At each end of a robot's floor track two elastic buffers stop the carriage. I need the piece that holds a buffer off the end plate.

- End plate: 20 mm steel with a Ø17.5 hole. An M16×40 screw comes through it from outside, with a 3 mm washer under its head.
- Buffer: Ø64 base with a fixed M16 stud, 20 mm long, on the same axis.
- Both must be fastened to this piece, and each has to tighten fully.

Each buffer takes up to 630 J. If it gives way by half of its 80 mm, the mean force is 16 kN; reckon with a peak of 32 kN, straight along the axis. Every millimetre of length costs a millimetre of travel, so keep it short. Spray and mortar dust. Four per machine, 160 a year.

Screw and stud meet on one axis, so the simplest piece is a round bar with one M16 thread right through. It needs no more than sawing, facing and tapping; the material is S235, painted.

The threads set the length. The screw reaches 40 − 20 − 3 = 17 mm in from one end, and the stud 20 mm from the other, 37 mm together. At 40 mm long, 3 mm stays free between their tips, so each tightens on its own face and not against the other.

The diameter is 65 mm, just over the buffer's 64, so the whole base is backed and its rim can't fold over an edge. Strength decides nothing here: 32 kN on the ring round the thread, about 3,100 mm², is 10 MPa.

Small chamfers on the outer edges keep the paint from chipping.

The part in build123d (millimetres):

```python
"""Buffer spacer."""

import math
from collections import namedtuple
from build123d import *

LEAD = 0.5  # lead-in chamfer
PITCH = {3: 0.5, 4: 0.7, 5: 0.8, 6: 1, 8: 1.25, 10: 1.5, 12: 1.75, 14: 2, 16: 2, 20: 2.5, 24: 3}
REAM = 0.5  # a reamed hole is drilled so much under
ORING_LEAD = 20
DRILL_POINT = 0.3  # length of a 118 degree point, in diameters
Bore = namedtuple("Bore", "plane d height fit seal", defaults=[False, None])  # plane: its floor; seal: the O-ring that enters it
FaceGroove = namedtuple("FaceGroove", "plane bore d height")  # plane: its floor
Undercut = namedtuple("Undercut", "plane bore d height")  # a circlip's groove; plane: its lower flank
Pocket = namedtuple("Pocket", "plane w h height radius", defaults=[12])  # plane: its floor
Holes = namedtuple("Holes", "plane at d depth kind")  # plane: their mouth; kind: drill, flat, tap, tap through, ream, pin (reamed to its end)
Turned = namedtuple("Turned", "outside inside", defaults=[()])  # (diameter, z) corners, z rising
CUT = Mode.SUBTRACT
CENTRE = [(0, 0)]


def level(z, x=0, y=0, out=1, turn=0):
    return Plane((x, y, z), (math.cos(math.radians(turn)), math.sin(math.radians(turn)), 0), (0, 0, out))


def stepped(start, *steps):
    """Corners of a row of cylinders, each given as (diameter, z of its end)."""
    ends = [start, *(z for _, z in steps)]
    return [corner for (d, z), before in zip(steps, ends) for corner in ((d, before), (d, z))]


def tapped(plane, at, size, depth, through=False):
    return Holes(plane, at, size, depth, "tap through" if through else "tap")


def flare(seal):
    """How much wider, a side."""
    return round(seal.cord * math.tan(math.radians(ORING_LEAD)), 2)


def tap_drill(size):
    return {8: 6.8, 12: 10.2}.get(size, size - PITCH[size])


def core_d(holes):
    return tap_drill(holes.d) if holes.kind.startswith("tap") else round(holes.d - REAM * (holes.kind in ("ream", "pin")), 2)


def drilled_depth(holes):
    return holes.depth + {"tap": 3 * PITCH.get(holes.d, 0), "ream": 2}.get(holes.kind, 0)


BUFFER_STAND = 40
BUFFER_SPACER, BUFFER_THREAD = Turned(stepped(0, (65, BUFFER_STAND))), tapped(level(BUFFER_STAND), CENTRE, 16, BUFFER_STAND, True)


def disc(plane, d, depth, mode=Mode.ADD, at=CENTRE):
    with BuildSketch(plane) as sketch:
        with Locations(*at):
            Circle(d / 2)
    extrude(sketch.sketch, depth, dir=plane.z_dir, mode=mode)


def block(plane, w, h, depth, radius=0, taper=0, mode=Mode.ADD):
    with BuildSketch(plane) as sketch:
        RectangleRounded(w, h, radius) if radius else Rectangle(w, h)
    extrude(sketch.sketch, depth, dir=plane.z_dir, taper=taper, mode=mode)


def spun(corners, plane=Plane.XY, radius=0, mode=Mode.ADD, beyond=1):
    """A section of (r, z) corners, revolved about the plane's normal; those beyond an r are rounded."""
    with BuildSketch(Plane(plane.origin, plane.x_dir, -plane.y_dir)) as sketch:
        Polygon(*corners, align=None)
        if radius:
            fillet([v for v in sketch.vertices() if v.X > beyond], radius)
    revolve(sketch.sketch, Axis(plane.origin, plane.z_dir), mode=mode)


def chamfered(corners, sign):
    """(r, z) along a turned outside (sign 1) or bore (sign -1), with a lead-in on each square edge."""
    line = [(d / 2, z) for d, z in corners]
    line = [(line[0][0] - sign * 9, line[0][1]), *line, (line[-1][0] - sign * 9, line[-1][1])]
    points = []
    for (r0, z0), (r, z), (r1, z1) in zip(line, line[1:], line[2:]):
        if z0 == z and r1 == r and sign * (r - r0) > 2 * LEAD:
            points += [(r - sign * LEAD, z), (r, z + LEAD)]
        elif r0 == r and z1 == z and sign * (r - r1) > 2 * LEAD:
            points += [(r, z - LEAD), (r - sign * LEAD, z)]
        else:
            points.append((r, z))
    return points


def turned(profile):
    outside = chamfered(profile.outside, 1)
    inside = chamfered(profile.inside, -1) if profile.inside else [(0, outside[0][1]), (0, outside[-1][1])]
    spun(outside + inside[::-1])


def groove(root_d, z, width):
    spun([(root_d / 2, z), (root_d / 2 + 6, z), (root_d / 2 + 6, z + width), (root_d / 2, z + width)], mode=CUT)


def cutter(cut):
    """The room that one bore, pocket or hole takes, about its own plane."""
    with BuildPart() as room:
        if isinstance(cut, Pocket):
            block(Plane.XY, cut.w, cut.h, cut.height, cut.radius)
        elif isinstance(cut, Bore):
            r, top, (wide, deep) = cut.d / 2, cut.height, (flare(cut.seal), cut.seal.cord) if cut.seal else (LEAD, LEAD)
            spun([(0, 0), (r, 0), *([(r, top - deep), (r + wide, top)] if cut.fit else [(r, top)]), (0, top)])
        elif isinstance(cut, FaceGroove):
            add(sleeve(cut.bore, cut.d, cut.height))
        elif isinstance(cut, Undercut):
            disc(Plane.XY, cut.d, cut.height)
        else:
            r, end = cut.d / 2, -drilled_depth(cut)
            core = r if cut.kind == "tap through" else core_d(cut) / 2
            point = 0 if cut.kind in ("flat", "tap through") else 2 * core * DRILL_POINT
            spun(list(dict.fromkeys([(0, 0), (r, 0), (r, -cut.depth), (core, -cut.depth), (core, end), (0, end - point)])))
    return room.part.solid()


def machine(cuts):
    rooms = [room.moved(cut.plane.location * Pos(x, y)) for cut in cuts for room in [cutter(cut)] for x, y in getattr(cut, "at", CENTRE)]
    if rooms:
        add(rooms, mode=CUT)


def sleeve(bore, outside, length):
    with BuildPart() as part:
        disc(Plane.XY, outside, length)
        disc(Plane.XY, bore, length, CUT)
    return part.part


profile = BUFFER_SPACER
cuts = [BUFFER_THREAD]
grooves = ()

with BuildPart() as part:
    turned(profile)
    for size in grooves:
        groove(*size)
    machine(cuts)

result = part.part
```
